At the end of a welding robot's arm, this housing tilts the tool through ±130° and holds the gears that turn it, greased and sealed to IP65; 500 are needed a year. From the point where the tilt axis crosses the tool axis, the tilt reducer's face lies 12 mm to the left (64 mm case, 46 mm spigot, six M3 on 56), and a 37 × 7 mm bearing ring with a 37 × 4 mm shaft seal outside it sits on the right, where the fork's cheek stands at 30 mm. The tool reducer's face lies 62 mm forward (56 mm case, 38 mm spigot, six M3 on 48), a 24 × 8 mm bearing ring behind it stops at 36 mm, and a mitre pair about 22 mm across, put in from front and right, meshes at the crossing. A zeroing pin comes through the right cheek 32 mm behind the tilt axis, and a 25 mm polyurethane sleeve across the fork, 54 mm behind that axis, stops the neck 1.5° past either end of the tilt; peak tilting torque is 29 N m.

Two short cylinders that cross are nearly all this needs: one of 64 mm along the tilt axis, as wide as its reducer, and a neck of 56 mm along the tool axis, as wide as the other. I cast it in sand from A356 to keep weight at the arm's end low, with the parting through both axes, and mill the seats.

The right face stands at 29 mm, 1 mm clear of the cheek. The 37 mm ring turns with the housing, so its bore is 0.02 mm tight and keeps its grip when warm; a 34 mm relief behind it clears the inner ring. The 24 mm ring slides into its bore.

A 28 mm chamber holds the mitre pair, and a 22 mm passage lets the front gear through past its bearing's shoulder. Grease goes in through an M10×1 plug at the rear. The zeroing pin meets the right face at the very edge of the 64 mm cylinder, so a small ear there carries its notch; the ear reaches 38 mm behind the tilt axis and swings 3 mm clear of the sleeve.

The model, in FreeCAD:

```python
"""Swing housing."""

import math
import FreeCAD as App
import Part
from FreeCAD import Vector

X, Y, Z, ZERO = Vector(1, 0, 0), Vector(0, 1, 0), Vector(0, 0, 1), Vector(0, 0, 0)
PITCH = {3: 0.5}
BEARINGS = {"628": (8, 24, 8), "6805": (25, 37, 7)}
FINE = 1  # pitch of the grease plug's thread
RING_PLAY = 0.01
HOUSING_GRIP = {"6805": 0.02}  # outer rings that turn in aluminium stay tight when warm (P7); these bearings have C3 clearance
STOCK = 3  # on cast faces that are machined
MARK_D, MARK_DEPTH = 2, 1.5  # zero marks
NOTCH_DEPTH, NOTCH_LENGTH = 1, 6  # the 90 degree groove that the zeroing pin finds
A5_REDUCER_OD, A5_REDUCER_PCD, A5_REDUCER_N = 64, 56, 6
A5_REDUCER_SPIGOT, A5_REDUCER_SPIGOT_L = 46, 2
A6_REDUCER_PCD, A6_REDUCER_N = 48, 6
A6_REDUCER_SPIGOT, A6_REDUCER_SPIGOT_L = 38, 3
SWING_R, SWING_LEFT, SWING_RIGHT = 32, -12, 29
SWING_NECK, SWING_END = 56, -62
SWING_CHAMBER, SWING_PASSAGE, SWING_RELIEF = 28, 22, 34
SWING_BEARING_Y, SWING_GAUGE_Y = -36, 32
WRIST_SEAL_WIDTH = 4  # shaft seal outside the support bearing


def polar(r, angle, z=0):
    return Vector(r * math.cos(math.radians(angle)), r * math.sin(math.radians(angle)), z)


def bolt_circle(at, way, pcd, count):
    """Points evenly round an axis along X or Y; half a step off the across direction."""
    across = Y if abs(way.x) > 0.9 else X
    up = way.cross(across)
    points = []
    for k in range(count):
        p = polar(pcd / 2, 180 / count + 360 * k / count)
        points.append(at + across * p.x + up * p.y)
    return points


def drill(body, at, way, d, depth):
    return body.cut(Part.makeCylinder(d / 2, depth, at, way))


def tap(body, points, way, m, depth):
    """Blind threads, with their drilled holes three pitches deeper."""
    pitch = PITCH[m]
    for at in points:
        body = drill(body, at, way, m, depth)
        body = drill(body, at, way, m - pitch, depth + 3 * pitch)
    return body


def seat(body, at, way, d, depth, lead=0.6):
    """A locating bore with its lead-in."""
    profile = [(0, 0), (d / 2 + lead, 0), (d / 2, lead), (d / 2, depth), (0, depth), (0, 0)]
    half = Part.Face(Part.makePolygon([at + Z * r + way * s for r, s in profile]))
    return body.cut(half.revolve(at, way, 360))


def rounded_rectangle(at, w, h, r):
    """A round-cornered outline parallel to XY."""
    arcs = []
    for k, (sx, sy) in enumerate([(1, 1), (-1, 1), (-1, -1), (1, -1)]):
        centre = at + Vector(sx * (w / 2 - r), sy * (h / 2 - r), 0)
        arcs.append([centre + polar(r, 90 * k + turn) for turn in (0, 45, 90)])
    edges = []
    for k, arc in enumerate(arcs):
        edges.append(Part.Arc(*arc).toShape())
        edges.append(Part.LineSegment(arc[2], arcs[(k + 1) % 4][0]).toShape())
    return Part.Wire(edges)


def pad(at, w, h, r, length, draft):
    """A round-cornered pad along Z, drafted as it is cast."""
    inset = length * math.tan(math.radians(draft))
    return Part.makeLoft([rounded_rectangle(at, w, h, r),
                          rounded_rectangle(at + Z * length, w - 2 * inset, h - 2 * inset, r - inset)], True, True)


def slot(at, length, r):
    """A slot outline across X, its length along Y between the centres."""
    a, b = at - Y * (length / 2), at + Y * (length / 2)
    return Part.Wire([Part.LineSegment(a - Z * r, b - Z * r).toShape(),
                      Part.Arc(b - Z * r, b + Y * r, b + Z * r).toShape(),
                      Part.LineSegment(b + Z * r, a + Z * r).toShape(),
                      Part.Arc(a + Z * r, a - Y * r, a - Z * r).toShape()])


A5_BEARING_X = SWING_RIGHT - WRIST_SEAL_WIDTH - BEARINGS["6805"][2]

left, right, end = X * SWING_LEFT, X * SWING_RIGHT, Y * SWING_END

barrel = Part.makeCylinder(SWING_R, SWING_RIGHT - SWING_LEFT + 2 * STOCK, left - X * STOCK, X)
neck = Part.makeCylinder(SWING_NECK / 2, STOCK - SWING_END - 10, Y * -10, -Y)
# ear for the notch of A5
ear = pad(Vector(SWING_RIGHT - 4.5, SWING_GAUGE_Y - 3, 0), 14, 18, 2, 6, draft=2)
swing = barrel.multiFuse([neck, ear, ear.mirror(ZERO, Z)]).removeSplitter()

# left: the A5 reducer
swing = drill(swing, left, -X, A5_REDUCER_OD + 1, 20)
swing = seat(swing, left, X, A5_REDUCER_SPIGOT, A5_REDUCER_SPIGOT_L + 0.5)
swing = tap(swing, bolt_circle(left, X, A5_REDUCER_PCD, A5_REDUCER_N), X, 3, 7.5)

# right: the support bearing with its seal, and the room of the bevel pair
swing = drill(swing, right, X, 80, 6)
swing = seat(swing, right, -X, BEARINGS["6805"][1] - HOUSING_GRIP["6805"], SWING_RIGHT - A5_BEARING_X)
swing = drill(swing, X * A5_BEARING_X, -X, SWING_RELIEF, 1)  # clears the inner ring and the bearing's seal
swing = drill(swing, left, X, SWING_CHAMBER, 40)

# neck: the A6 reducer and the bearing of its shaft
swing = drill(swing, end, -Y, 70, 6)
swing = seat(swing, end, Y, A6_REDUCER_SPIGOT, A6_REDUCER_SPIGOT_L + 0.5)
mouth = end + Y * (A6_REDUCER_SPIGOT_L + 0.5)
swing = seat(swing, mouth, Y, BEARINGS["628"][1] + RING_PLAY, SWING_BEARING_Y - mouth.y)
swing = drill(swing, Y * SWING_BEARING_Y, Y, SWING_PASSAGE, -SWING_BEARING_Y - 6)  # the bevel wheel passes the bearing's shoulder
swing = tap(swing, bolt_circle(end, Y, A6_REDUCER_PCD, A6_REDUCER_N), Y, 3, 7.5)

# oil port
port = Vector(6, SWING_R, 0)
swing = drill(swing, port + Y, -Y, 10, 11 + 1)
swing = drill(swing, port, -Y, 10 - FINE, 21)

# notch of A5
gauge = Vector(SWING_RIGHT, SWING_GAUGE_Y, 0)
depth = 0.95 * NOTCH_DEPTH
swing = swing.cut(Part.makeLoft([slot(gauge, NOTCH_LENGTH, NOTCH_DEPTH),
                                 slot(gauge - X * depth, NOTCH_LENGTH, NOTCH_DEPTH - depth)], True, True))

# zero mark
swing = drill(swing, Vector(SWING_RIGHT - 4, 0, SWING_R + 1), -Z, MARK_D, MARK_DEPTH + 1)

result = swing.removeSplitter()
Part.show(result)
```
